- Joins an external rotor's iron ring to its shaft and forms its squirrel cage. Up to 3,000 rpm, 10 N thrust, IP44.
- Axial positions are from the fan's mounting face.
- Iron ring: 26 to 61 mm, bore 66.6 mm, outside 89.6 mm; 28 skewed passages, 6 x 2.8 mm.
- Shaft: 8 mm, pressed in from inside; its collar stops at 70 mm. A 12.2 mm spring presses there with 29 N.
- Fixed rim: 42 mm inside radius, floor at 14.5 mm, end at 17 mm.
- Fixed winding cover: 32.5 mm radius, ends at 75 mm. On it a ring of 21.4 mm outside radius reaches 80 mm; inside it is a bore of 14.9 mm radius, behind which lies a bearing.
- Condensate must drain with the closed end down.
- Needs balancing in two planes by added weights.
- Room ends at 95 mm. 50,000 a year.

Bars, both end rings and the closed end are one A380 die-casting through the iron ring, so the cage has no joints and locks the iron. The price is conductivity: A380 conducts less than purer aluminium, and the rotor slips more.

The end wall is 2.7 mm thick and finishes at 84 mm. Its hub, 14.8 to 16 mm across and 14 mm long, holds the shaft.

At the front a lip of 41.4 mm radius runs inside the fixed rim, 0.66 to 0.8 mm clear, so a 1 mm wire can't pass. Six holes, 2.7 mm across at the narrow end, drain the closed end. They open between the fixed ring, which runs in a well in the end wall, and a cast slinger that reaches into the bore of 14.9 mm radius. Both throats are under 0.8 mm.

Each end has 24 pockets at 37.8 mm radius for balance weights. They open along the axis with 4° draft, as the die does.

The part in FreeCAD (millimetres):

```python
"""Rotor bell. Both ends and the cage bars, cast in one through the stack."""

import math

import FreeCAD as App
import Part
from FreeCAD import Vector

DRAFT, POCKET_CORNER = 4, 0.9
WALL = 2.3
RIM_R, RIM_Z, RIM_END = 44.5, 14, 17
SHAFT_D = 8
HUB_Z = 70
ROTOR_END = 84
CHAMFER = 0.3
STACK_Z, STACK_L = 26, 35
STACK_END = STACK_Z + STACK_L
STATOR_R, AIR_GAP = 33, 0.3
SPOOL_BORE = 14.9
SKIRT_R = 43
BELL_R = 41.8
BELL_Z = 70
BORE_R, BORE_STEP, BORE_END = STATOR_R + AIR_GAP, 32.4, 76
BARS, BAR_T, BAR_W, BRIDGE, SKEW = 28, 2.8, 6, 0.8, 25  # skewed against the stator's slot harmonics
LABYRINTH = 0.8  # gap between the rotor and what stands still
LIP_Z, SKIRT_Z = RIM_Z + 0.5 + LABYRINTH, RIM_END + LABYRINTH
LIP_R = RIM_R - WALL - LABYRINTH
END_WALL, HUB_R = 2.7, 8
DRAINS, DRAIN_D, DRAIN_R = 6, 2.6, 17.5  # they open between two labyrinths, on the rear cover
SLINGER_R = SPOOL_BORE - LABYRINTH
SLINGER_Z = 72.5
WELL_R = 22
WELL_Z = 78.3
POCKETS, POCKET_R, POCKET_W, POCKET_L = 24, 37.8, 2.9, 6.5
BALANCE_PLANES = [(LIP_Z + 7, -1), (66.5, 1)]  # pocket floors on both sides of the blades

ORIGIN, AXIS = Vector(0, 0, 0), Vector(0, 0, 1)


def outline(*corners):
    """Closed wire in XY: corners are (x, y), or (x, y, radius) if rounded."""
    points = [Vector(corner[0], corner[1], 0) for corner in corners]
    bends = []
    for i, corner in enumerate(corners):
        point = points[i]
        if len(corner) == 2:
            bends.append((point,))
            continue
        radius = corner[2]
        back = (points[i - 1] - point).normalize()
        ahead = (points[(i + 1) % len(points)] - point).normalize()
        half_angle = back.getAngle(ahead) / 2
        reach = radius / math.tan(half_angle)
        inward = (back + ahead).normalize()
        bends.append((point + back * reach,
                      point + inward * (radius / math.sin(half_angle) - radius),
                      point + ahead * reach))
    edges = []
    for i, bend in enumerate(bends):
        edges.append(Part.LineSegment(bends[i - 1][-1], bend[0]).toShape())
        if len(bend) == 3:
            edges.append(Part.Arc(*bend).toShape())
    return Part.Wire(edges)


def profile(*corners):
    """Half section to revolve about z: corners are (r, z), or (r, z, radius) if rounded."""
    return Part.Face(outline(*corners).rotated(ORIGIN, Vector(1, 0, 0), 90))


def pocket(length, width, floor, way):
    """A cast pocket that opens out from its rounded floor."""
    sections = []
    for depth in (0, 12):
        flare = depth * math.tan(math.radians(DRAFT))
        x, y, radius = length / 2 + flare, width / 2 + flare, POCKET_CORNER + flare
        section = outline((-x, -y, radius), (x, -y, radius), (x, y, radius), (-x, y, radius))
        sections.append(section.translated(Vector(0, 0, floor + way * depth)))
    room = Part.makeLoft(sections, True, True)
    return room.makeFillet(0.6, [e for e in room.Edges if abs(e.CenterOfMass.z - floor) < 0.001])


def cage_bars():
    r, t, w = BORE_R + BRIDGE + BAR_T / 2, BAR_T / 2, BAR_W / 2
    sections = []
    for share in (0, 0.5, 1):
        z = STACK_Z + share * STACK_L
        a, b = Vector(r + t, t - w, z), Vector(r + t, w - t, z)
        c, d = Vector(r - t, w - t, z), Vector(r - t, t - w, z)
        slot = Part.Wire([
            Part.LineSegment(a, b).toShape(),
            Part.Arc(b, Vector(r, w, z), c).toShape(),
            Part.LineSegment(c, d).toShape(),
            Part.Arc(d, Vector(r, -w, z), a).toShape(),
        ])
        sections.append(slot.rotated(ORIGIN, AXIS, share * SKEW))
    bar = Part.makeLoft(sections, True, False)
    return [bar.rotated(ORIGIN, AXIS, i * 360 / BARS) for i in range(BARS)]


def bell_ends():
    """The front end ring with the labyrinth's lip, and the rear one with the closed end."""
    ceiling = ROTOR_END - END_WALL
    front = profile((BORE_R + 0.2, STACK_Z), (BORE_R + 0.8, LIP_Z, 0.8),
                    (LIP_R, LIP_Z), (LIP_R, SKIRT_Z), (SKIRT_R - 0.2, SKIRT_Z), (SKIRT_R, STACK_Z - 2.5),
                    (SKIRT_R + 0.6, STACK_Z - 2), (SKIRT_R + 0.6, STACK_Z)).revolve(ORIGIN, AXIS, 360)
    rear = profile((BORE_R, STACK_END), (BELL_R, STACK_END), (BELL_R - 0.3, BELL_Z, 1.5),
                   # cone, hub, the slinger that shields the far bearing, and the drain well
                   (34.5, ROTOR_END - 5.3, 3), (WELL_R - 0.5, ROTOR_END), (SHAFT_D / 2, ROTOR_END),
                   (SHAFT_D / 2, HUB_Z + CHAMFER), (SHAFT_D / 2 + CHAMFER, HUB_Z), (HUB_R - 0.6, HUB_Z), (HUB_R, ceiling, 1),
                   (SLINGER_R - 2.2, ceiling, 1), (SLINGER_R - 1.7, SLINGER_Z), (SLINGER_R - 0.1, SLINGER_Z), (SLINGER_R + 0.4, ceiling, 0.8),
                   (WELL_R - 0.2, ceiling, 0.8), (WELL_R + 0.1, WELL_Z), (BORE_STEP - 1, BORE_END + 1, 1),
                   (BORE_STEP, BORE_END), (BORE_R, BORE_END)).revolve(ORIGIN, AXIS, 360)
    cuts = []
    for floor, way in BALANCE_PLANES:
        room = pocket(POCKET_W, POCKET_L, floor, way).translated(Vector(POCKET_R, 0, 0))
        cuts += [room.rotated(ORIGIN, AXIS, i * 360 / POCKETS) for i in range(POCKETS)]
    drain = Part.makeCone(DRAIN_D / 2, DRAIN_D / 2 + 0.3, 3, Vector(DRAIN_R, 0, ROTOR_END - 3))
    cuts += [drain.rotated(ORIGIN, AXIS, i * 360 / DRAINS) for i in range(DRAINS)]
    return front.fuse(rear).cut(cuts)


result = bell_ends().fuse(cage_bars())
Part.show(result)
```
